Design the housing of the control panel on an incubator's door. Datum: door face, midway between the lower two of four screw holes; x right, z up. Holes: x ±90, z 0 and 178, for 4.2 x 13 tapping screws from inside the 1 mm door skin.

A key foil, 155 x 96, is glued on 18 mm in front of the door, centred at z 101. From that centre:
- displays 61.5 x 39.5 at (±33.5, 25)
- round domes 13 at (-33, -10.5), (-33, -31.5), (-51, -21), (-15, -21)
- domes 15 x 16 at x 11.5, 30, 54.5 and z -10.5, -30
- lamp 4 at (-70.5, -4)
- board screws 2.9 at (±71, -41), (±71, 40), (-2, -39), (-2, -2)

The board's front is 9.5 mm behind the foil's seat. Keys take 5 N. At most 30 mm proud; wiped with ethanol; 3,000 a year.

Openings, bosses and a shaped face in one part mean injection moulding, and ABS is tough enough for a panel pressed with 5 N.

The face is a 2.5 mm shell, 220 x 257 mm, standing 25 mm proud. Its top curves back at 150 mm radius to about 3 mm from the door. The foil's seat is sunk 7 mm, which protects the foil's edges.

A skirt set 7 mm in from the rim closes the gap to the door. It grows from 1 mm at the door to about 1.6 mm at the face, with 1 mm fillets, thin enough to keep sink marks on the outside small.

Four cored bosses take the door screws. Six more, 6 mm thick and 7 mm long, set the board 9.5 mm behind the foil. Key openings are larger than the domes, 17 mm round the 13 mm ones, so that the foil can give.

The part in FreeCAD (millimetres):

```python
"""Pod, in the incubator's coordinates: the brief's datum lies at (0, -69, 300), and y points into the door."""

import math

import FreeCAD as App
import Part
from FreeCAD import Vector

DOOR_FRONT = -69
POD_WIDTH, POD_Z, POD_FACE, POD_CROWN, POD_WALL = 220, (280, 537), -94, 150, 2.5
WINDOW_WIDTH, WINDOW_Z = 157, (326, 459)
FOIL_WIDTH = 155
FOIL_HEIGHT = 96
FOIL_Z = 401
FOIL_Y = -87
DISPLAYS = [(-33.5, 25), (33.5, 25)]  # on the foil, about its middle
ARROW_KEYS = [(-33, -10.5), (-33, -31.5), (-51, -21), (-15, -21)]
SQUARE_KEYS = [(x, y) for y in (-10.5, -30) for x in (11.5, 30, 54.5)]
LAMP = (-70.5, -4)
PANEL_BOARD_Y = -77.5
PANEL_HOLES = [(-71, -41), (71, -41), (-71, 40), (71, 40), (-2, -39), (-2, -2)]

SIDES = (-1, 1)
POD_SCREWS = [Vector(s * 90, DOOR_FRONT, z) for s in SIDES for z in (300, 478)]
BACK, FRONT = Vector(0, 1, 0), Vector(0, -1, 0)


def rectangle(middle, width, height):
    """An upright rectangle, as a wire."""
    corners = [(-1, -1), (1, -1), (1, 1), (-1, 1), (-1, -1)]
    return Part.makePolygon([middle + Vector(s * width / 2, 0, t * height / 2) for s, t in corners])


def rounded_rectangle(middle, width, height, corner):
    """An upright rectangle with round corners, as a wire."""
    a, b = width / 2, height / 2
    k = corner * (1 - math.sqrt(0.5))
    arcs = []
    for s, t in [(1, 1), (-1, 1), (-1, -1), (1, -1)]:
        start = middle + Vector(s * a, 0, t * (b - corner))
        end = middle + Vector(s * (a - corner), 0, t * b)
        if s != t:
            start, end = end, start
        arcs.append(Part.Arc(start, middle + Vector(s * (a - k), 0, t * (b - k)), end))
    edges = []
    for previous, arc in zip(arcs[-1:] + arcs[:-1], arcs):
        edges += [Part.LineSegment(previous.EndPoint, arc.StartPoint).toShape(), arc.toShape()]
    return Part.Wire(edges)


def pad(middle, width, height, corner, depth, draft=0):
    """A rounded rectangle, extruded to the front."""
    outline = rounded_rectangle(middle, width, height, corner)
    if not draft:
        return Part.Face(outline).extrude(FRONT * depth)
    grow = -depth * math.tan(math.radians(draft))
    end = rounded_rectangle(middle + FRONT * depth, width + 2 * grow, height + 2 * grow, corner + grow)
    return Part.makeLoft([outline, end], True, True)


def pod_behind(inset):
    """All that lies behind the pod's crowned face and its sunk window, so far under their surface."""
    y, radius, (low, high) = POD_FACE + inset, POD_CROWN - inset, WINDOW_Z
    body = Part.makeBox(2 * POD_WIDTH, 2 * radius, 250 + radius, Vector(-POD_WIDTH, y, high - 250))
    rim = rectangle(Vector(0, y, (low + high) / 2), WINDOW_WIDTH + 2 * inset, high - low + inset / 2)
    foil = rectangle(
        Vector(0, FOIL_Y + inset, FOIL_Z), FOIL_WIDTH + 1 + 2 * inset, FOIL_HEIGHT + 1 + inset / 2
    )
    body = body.cut(Part.makeLoft([rim, foil], True, True))
    if inset:  # the corners behind the window's rim are round
        edges = [e for e in body.Edges if abs(e.CenterOfMass.y - y) < 0.01 and e.Length < 200]
        body = body.makeFillet(inset / 2, edges)
    x, middle = -POD_WIDTH, POD_FACE + POD_CROWN
    front, back = Vector(x, middle - radius, high), Vector(x, middle + radius, high)
    down = Vector(0, 0, -250)
    crown = Part.Wire([
        Part.Arc(front, Vector(x, middle, high + radius), back).toShape(),
        Part.LineSegment(back, back + down).toShape(),
        Part.LineSegment(back + down, front + down).toShape(),
        Part.LineSegment(front + down, front).toShape(),
    ])
    return body.common(Part.Face(crown).extrude(Vector(2 * POD_WIDTH, 0, 0)))


DISPLAY_SIZE = (61.5, 39.5)

low, high = POD_Z
door = Vector(0, DOOR_FRONT, (low + high) / 2)
depth, floor = DOOR_FRONT - POD_FACE, Vector(0, FOIL_Y + POD_WALL, FOIL_Z)

# a skirt that stands back from the rim, and the bosses
inside = pad(door, POD_WIDTH - 14, high - low - 14, 9, depth, -0.7)
inside = inside.cut(pad(door, POD_WIDTH - 16, high - low - 16, 8, depth, 0.7))
inside = inside.fuse([Part.makeCone(3.9, 4.2, depth, at, FRONT) for at in POD_SCREWS])
inside = inside.cut([Part.makeCone(1.7, 1.5, depth, at, FRONT) for at in POD_SCREWS])
inside = inside.common(pod_behind(POD_WALL - 0.5))

pod = pad(door, POD_WIDTH, high - low, 15, depth)
pod = pod.common(pod_behind(0))
pod = pod.cut(pod_behind(POD_WALL))
pod = pod.fuse(inside).removeSplitter()


def at_root(vertex):
    """Whether a vertex lies where the skirt meets the shell."""
    x, z = abs(vertex.X), abs(vertex.Z - door.z)
    beside = POD_WIDTH / 2 - 8.5 < x < POD_WIDTH / 2 - 6.5
    above = (high - low) / 2 - 8.5 < z < (high - low) / 2 - 6.5
    return vertex.Y < DOOR_FRONT - 1 and (beside or above)


roots = [e for e in pod.Edges if all(at_root(v) for v in e.Vertexes)]
pod = pod.makeFillet(1, roots)  # the skirt's, on both sides; more would sink the face

posts = [
    Part.makeCylinder(3, PANEL_BOARD_Y - floor.y, floor + Vector(x, 0, z), BACK) for x, z in PANEL_HOLES
]
pod = pod.fuse(posts).removeSplitter()
pod = pod.cut([
    Part.makeCylinder(2.3 / 2, 7.5, Vector(x, PANEL_BOARD_Y, FOIL_Z + z), FRONT) for x, z in PANEL_HOLES
])

width, height = DISPLAY_SIZE[0] + 1, DISPLAY_SIZE[1] + 1
openings = [
    Part.makeBox(width, POD_WALL, height, Vector(x - width / 2, FOIL_Y, FOIL_Z + z - height / 2))
    for x, z in DISPLAYS
]
for x, z in ARROW_KEYS:  # wider than the domes, so that the foil gives
    openings.append(Part.makeCylinder(8.5, POD_WALL, floor + Vector(x, 0, z), FRONT))
for x, z in SQUARE_KEYS:
    openings.append(pad(floor + Vector(x, 0, z), 16.5, 17.5, 4, POD_WALL))
openings.append(Part.makeCylinder(2, POD_WALL, floor + Vector(LAMP[0], 0, LAMP[1]), FRONT))
pod = pod.cut(openings)

result = pod
Part.show(result)
```
